- It ties the upper and lower yokes of a 70 kg reactor together behind one outer limb, and gives the hoist a place to hook on.
- Heights from the core's underside: lower bolt 30 mm, upper bolt 275 mm, top of the upper yoke 305 mm. Both bolts are on the limb's centreline, in insulating tubes of 12.5 mm diameter.
- The upper yoke's height varies by up to 0.75 mm with the shims, and it must be pressed home before clamping.
- Between the yokes the plate passes through a space 61 mm wide and 3 mm deep, beside a limb with magnetic gaps that must not be bridged.
- Hook tips are up to 16 mm thick and must clear the yoke's top.
- Load: 700 N at the hook, leaning 14° away from the core.
- Nothing may rise more than 370 mm above the core's underside.
- 1,200 a year, at up to 180 °C.

The plate is 304 stainless, which is practically non-magnetic and so doesn't bridge the gaps. It is laser cut from 3 mm sheet, 60 mm wide, with its edges brushed by hand.

The lower hole is 13 mm and carries the hoisted load. The upper one is a slot 13 x 18 mm, so the yoke can settle on the limb before the bolt is tightened.

Above 300 mm the plate runs on into an ear with one 45° edge and an 18 mm radius round a 20 mm eye. The eye's lower edge is at 306.5 mm, just above the yoke, and 8 mm of metal surrounds it at the rounded tip. The ear's top is at 334.5 mm.

The lean puts 170 N across the sheet. If only the upper bolt's centre held it, the bending stress beside the slot would be 170 × 51.5/70.5 = 124 MPa. The upward pull adds about 10 MPa, and the sheet yields at about 210 MPa.

The part in CadQuery (millimetres):

```python
"""Lifting plate."""

from math import radians, tan
import cadquery as cq

HEIGHT = 315
LIMB = 60  # width of a limb and height of a yoke
CORE_LIFT = 10  # air under the lower yoke
LOW_Z = CORE_LIFT + LIMB / 2  # the two rows of bolts
HIGH_Z = HEIGHT - LIMB / 2
BOLT_HOLE = 13  # takes the insulating tube
TIE_T = 3
TIE_END = 25  # above the upper bolt
TIE_L = HIGH_Z + TIE_END - CORE_LIFT  # from the core's underside
TIE_SLOT = 18  # at the upper bolt, so that the yoke is pressed home on the limbs
LIFT_HOLE, LIFT_R = 20, 18  # lifting eye, for a hook or shackle
LIFT_X = LIFT_R - LIMB / 2  # its place on the plate, in an ear that rises at 45 degrees
LIFT_Y = TIE_L + LIMB - LIFT_R / tan(radians(45 / 2))


def make_tie_plate():
    """Holds the yokes on a limb; non-magnetic, so that it doesn't bridge the gaps."""
    return (
        cq.Workplane("XY")
        .rect(LIMB, TIE_L, centered=(True, False))
        .moveTo(0, LOW_Z - CORE_LIFT)
        .circle(BOLT_HOLE / 2)
        .moveTo(0, HIGH_Z - CORE_LIFT)
        .slot2D(TIE_SLOT, BOLT_HOLE, 90)
        .extrude(TIE_T)
    )


ear = (
    cq.Workplane("XY")
    .polyline([(-LIMB / 2, TIE_L), (LIMB / 2, TIE_L), (-LIMB / 2, TIE_L + LIMB)])
    .close()
    .extrude(TIE_T)
    .edges("|Z and >Y")
    .fillet(LIFT_R)
    .cut(cq.Workplane("XY").moveTo(LIFT_X, LIFT_Y).circle(LIFT_HOLE / 2).extrude(TIE_T))
)

result = make_tie_plate().union(ear)
```
